Ten a year, please: the end stop of a powered exoskeleton knee. It must allow 105° of flexion and 2° of over-extension, on the right leg and on the left.

Angles run clockwise from the top, seen from outside on the right leg; the left is its mirror image. The fixed plate has a round head of 49 mm radius, with holes for M4 screws of class 12.9 at radius 44.75 and 112°, −13° and 13°. At −112°, on the same radius, a 5 mm pin stands 0.6 mm proud of the plate. The moving arm's face lies 8 mm from the plate. Two lugs rise from it to 1 mm short of the plate, between radii 40 and 49. With the leg straight, their stop faces are at +130° and −130°; flexion turns them clockwise. The drive can push against the stop with 90 Nm. Dry, indoors.

Both stops can be the two ends of one arc. Flexion brings the −130° lug to −25°, and over-extension brings the other to 128°, so the arc spans those 153°.

90 Nm at 44.75 mm radius is 2.0 kN. The arc runs from radius 40.5 to 49 and is 7 mm thick, which leaves 1 mm to the arm. Arc and lug overlap by 8.5 x 6 mm, so the contact sees about 39 MPa. I mill it from 7075.

Three M4 threads go right through it. At about 6 kN of clamping and a friction of 0.15, each screw holds 0.9 kN. But a lug pushes on one end of the arc only, and so swings it round the farthest screw. At the over-extension end the push has a lever of 79.5 mm about the screw at −13°, and the other two hold at 79.4 and 20.1 mm: 0.9 x 99.5 / 79.5 = 1.1 kN. At the flexion end, about the screw at 112°, it is 0.9 x 147.5 / 77.5 = 1.7 kN.

Both fall short of the 2.0 kN. Held by the screws alone, the arc slips in the play of the plate's holes, the stop shifts and the screws are loaded in shear. So two hardened 4 x 12 dowels take the push, at radius 44.75, at 0° and 95°. Even without friction a dowel takes 2.2 kN at most, or 92 MPa over 4 x 6 mm of the arc.

I mill the dowels' holes 3.7 mm wide. With the arc screwed to its plate, they are drilled on 8 mm deep into the plate, then reamed to 4 H7 through the arc and 6 mm into the plate. The dowels are pressed in until they lie 1 mm below the arc's free face. I ask the plate's designer to allow for these two holes. From then on, arc and plate stay a pair.

The piece is flat and alike on both faces, so it is turned over for the left leg. Put on the wrong way, it would bring its M4 hole over the proud pin, which is too thick to enter, and not seat.

The model, with the dowels' holes at their reamed size, in FreeCAD:

```python
"""Knee limiter, as it lies on the right leg.

The origin is on the joint's axis at half the piece's thickness, 3.5 mm from the plate. Y is up, and Z points outward, to the plate.
"""

import FreeCAD as App
import Part
from FreeCAD import Vector
from math import cos, radians, sin

KNEE_FLEXION, KNEE_EXTENSION = 105, 2


def clock(r, angle):
    """A point at radius r, so many degrees from straight up toward +X."""
    return (r * sin(radians(angle)), r * cos(radians(angle)))


HEAD_R = 49
LIMITER_R, LIMITER_T, LIMITER_SCREW_R, LUG_ANGLE = 40.5, 7, 44.75, 130
KNEE_LIMITER = (KNEE_FLEXION - LUG_ANGLE, LUG_ANGLE - KNEE_EXTENSION)
KNEE_LIMITER_SCREWS = (112, -13, 13)
KNEE_LIMITER_DOWELS, LIMITER_DOWEL_D = (0, 95), 4  # milled 3.7 wide, then reamed together with the plate


def bore(points, d, z0, z1):
    """Round holes (or, added, bosses) along Z from z0 to z1."""
    return [Part.makeCylinder(d / 2, z1 - z0, Vector(x, y, z0)) for x, y in points]


def limiter_outline(span, z):
    start, end = span
    middle = (start + end) / 2
    outer = [Vector(*clock(HEAD_R, a), z) for a in (start, middle, end)]
    inner = [Vector(*clock(LIMITER_R, a), z) for a in (end, middle, start)]
    return Part.Face(Part.Wire([
        Part.Arc(*outer).toShape(),
        Part.LineSegment(outer[-1], inner[0]).toShape(),
        Part.Arc(*inner).toShape(),
        Part.LineSegment(inner[-1], outer[0]).toShape(),
    ]))


span = KNEE_LIMITER
angles = KNEE_LIMITER_SCREWS

limiter = limiter_outline(span, -LIMITER_T / 2).extrude(Vector(0, 0, LIMITER_T))
screws = bore([clock(LIMITER_SCREW_R, a) for a in angles], 4, -LIMITER_T, LIMITER_T)
dowels = bore([clock(LIMITER_SCREW_R, a) for a in KNEE_LIMITER_DOWELS], LIMITER_DOWEL_D, -LIMITER_T, LIMITER_T)

result = limiter.cut(screws + dowels)
Part.show(result)
```
